A child will push the toy's swinging arm the wrong way. This disc couples the arm to its lever and must let go first, at about 3 N on the hand, 62 mm out. Afterwards the arm has to return to the same position by itself.

Distances run outward along the shoulder axis:

- Arm: a face at 35.0 mm with four radial ridges, 90 degrees apart, 1.0 mm high with 40 degree flanks, from radius 3.6 mm outward. A half collar of 7.0 mm radius surrounds the space. The way in is a 14 mm hole.
- Lever: a 6 mm stem with two flats, 4.4 mm across, which end at 38.5 mm. Beyond them the stem is round, 4.3 mm across.
- Spring: 6.8 mm outside, 0.9 mm wire, seated at 39.0 mm, pressing inward with 23 N.

The lever swings 17 degrees each way, and the arm stops at 20. The yearly quantity is 400,000.

Lever and arm can differ by at most 17 + 20 = 37 degrees, while the ridges are 90 degrees apart. Four matching notches therefore never reach the next ridge, and the lever's next swing drops the arm back into its own place.

The disc is 13.6 mm across, so it passes the 14 mm hole and clears the collar by 0.2 mm. It starts at 35.2 mm, 0.2 mm off the arm's face, and is 2.2 mm thick, which leaves 1.4 mm under the 0.8 mm deep notches. A sleeve 8.8 mm across carries on to 39.0 mm. This guides the disc along the stem, and gives the spring a seat 0.5 mm beyond the end of the flats.

The bore follows the flatted stem with 0.1 mm of play, and a chamfer leads it on. Acetal slides over the arm's ABS ridges with little wear. The stem is acetal too, a pair that wears faster, but the disc slides on it only when the arm is forced. The notches are moulded, and a flat on the rim keeps the gate's stub inside the disc's circle. The 3 N release depends on friction and has to be tested.

The part in CadQuery (millimetres):

```python
"""Arm ratchet. Slides on the lever's flats. A forced arm lifts it against the spring; the stops are nearer than the next notch, so the lever's next swing brings the arm back into its own."""

import math
import cadquery as cq

STEM_D = 6
STEM_FLATS = 4.4
RATCHET_D = 13.6
RATCHET_X = (35.2, 39)
RATCHET_TOOTH = 0.8
RATCHET_FLANK = 40
GATE_SINK = 0.5


def tan(degrees):
    return math.tan(math.radians(degrees))


def flatted(work, d, across):
    """A round section with two flats toward x."""
    x = across / 2
    y = math.sqrt((d / 2) ** 2 - x**2)
    return (
        work.moveTo(x, -y)
        .lineTo(x, y)
        .threePointArc((0, d / 2), (-x, y))
        .lineTo(-x, -y)
        .threePointArc((0, -d / 2), (x, -y))
        .close()
    )


def ratchet_tooth(reach):
    """One of the four ridges which the arm carries and its ratchet takes."""
    foot = 0.3 + (RATCHET_TOOTH + 0.3) / tan(RATCHET_FLANK)
    return (
        cq.Workplane("YZ", origin=(3.6, 0, RATCHET_X[0]))
        .polyline([(0.3, RATCHET_TOOTH), (foot, -0.3), (-foot, -0.3), (-0.3, RATCHET_TOOTH)])
        .close()
        .extrude(reach - 3.6)
    )


base = cq.Workplane("XY", origin=(0, 0, RATCHET_X[0]))
gate_x = RATCHET_D / 2 - GATE_SINK
gate_y = math.sqrt((RATCHET_D / 2) ** 2 - gate_x**2)

ratchet = (
    base.moveTo(gate_x, -gate_y)
    .lineTo(gate_x, gate_y)  # with a flat for the gate
    .threePointArc((-RATCHET_D / 2, 0), (gate_x, -gate_y))
    .close()
    .extrude(2.2)
    .faces(">Z")
    .workplane(origin=(0, 0, 0))
    .circle((STEM_D + 2.8) / 2)
    .extrude(RATCHET_X[1] - RATCHET_X[0] - 2.2)
)

tooth = ratchet_tooth(RATCHET_D)
for angle in range(0, 360, 90):
    ratchet = ratchet.cut(tooth.rotate((0, 0, 0), (0, 0, 1), angle))

bore = flatted(
    cq.Workplane("XY", origin=(0, 0, RATCHET_X[0])), STEM_D + 0.1, STEM_FLATS + 0.1
).extrude(RATCHET_X[1] - RATCHET_X[0])

lead_in = flatted(
    cq.Workplane("XY", origin=(0, 0, RATCHET_X[0])), STEM_D + 0.7, STEM_FLATS + 0.7
).workplane(offset=0.35)
lead_in = flatted(lead_in, STEM_D, STEM_FLATS).loft(ruled=True)

result = ratchet.cut(bore).cut(lead_in)
```
